We need the upright that joins the low deck of a driverless standing carrier to the axle structure outside its end wall. Measure x outward from the post's deck-side face and z from the ground.

- A deck rail, 60 wide, butts on x = 0 from z 103 to 183.
- A 60 × 60 axle bearer butts on x = 30 from z 320 to 380. Stiffening plates flank the joint, 60 apart.
- A 25 square shelf rail meets x = 30 from z 762 to 787.
- Sheet covers x = 30 up to z 312 and above z 788. Below z 150 it curves under the deck, with an inside radius of 82 about x -52, z 150.
- The wall's outer skin is at x = -3.
- Ribs for the counter lie against the post's sides from z 805; the bend into the counter starts at z 865.
- An M4 screw enters the outer face at z 820.

Between rail and bearer the post passes 440 N m in the x-z plane; double it for shocks. Outdoors, 48 a year.

Rail and bearer leave 30 mm of depth between them and are 60 wide, so a standard 30 × 60 tube fits with no packing. I take a 3 mm wall in S355, sawn to length.

Ignoring the flanking plates, its section modulus is about 4,640 mm³. Then 440 N m gives 95 MPa, and 190 with shocks, against 355.

The foot is the only awkward place. Cut square at the rail's level, its outer corner would stand in the curved sheet. A 60° mitre runs from z 96 on the deck side up to 148 on the outer side and follows the curve. The tip ends 7 below the rail, so the rail's whole end lands on the post.

The top is square at z 865. A 6 mm hole at z 820 takes an M4 rivet nut, which gives more thread than the 3 mm wall.

The model, in CadQuery:

```python
"""Wall post; its origin lies on the tube's axis, 15 outward from the deck-side face and 122 above the ground."""

import math
import cadquery as cq

TOP_Z = 950
BEND_R = 85
SHOULDER_Z = TOP_Z - BEND_R
POST = (30, 60, 3)
POST_Z = 122                   # middle of its mitred foot, whose tip lies 7 under the rail
POST_MITRE = 60
POST_L = SHOULDER_Z - POST_Z
BACK_SCREW_Z = 820
RIVET_NUT = (6, 10)            # M4: hole, length


def tube_radius(size):
    return 1.5 * size[2]


def tube_section(size):
    w, h, wall = size
    inner = (
        cq.Sketch()
        .rect(w - 2 * wall, h - 2 * wall)
        .vertices()
        .fillet(tube_radius(size) - wall)
        .reset()
    )
    return (
        cq.Sketch()
        .rect(w, h)
        .vertices()
        .fillet(tube_radius(size))
        .reset()
        .face(inner, mode="s")
    )


size = POST
screws = [BACK_SCREW_Z]

d = size[0]
rise = d * math.tan(math.radians(POST_MITRE))

# the mitre clears the sheet that curves under the deck
mitre = (
    cq.Workplane("XZ")
    .polyline([(-d, -rise), (d, -rise), (d, rise)])
    .close()
    .extrude(size[1], both=True)
)
screw_holes = (
    cq.Workplane("YZ", origin=(d / 2, 0, 0))
    .pushPoints([(0, z - POST_Z) for z in screws])
    .circle(RIVET_NUT[0] / 2)
    .extrude(-size[2])
)

post = (
    cq.Workplane("XY", origin=(0, 0, -rise))
    .placeSketch(tube_section(size))
    .extrude(POST_L + rise)
    .cut(mitre)
    .cut(screw_holes)
)

result = post
```
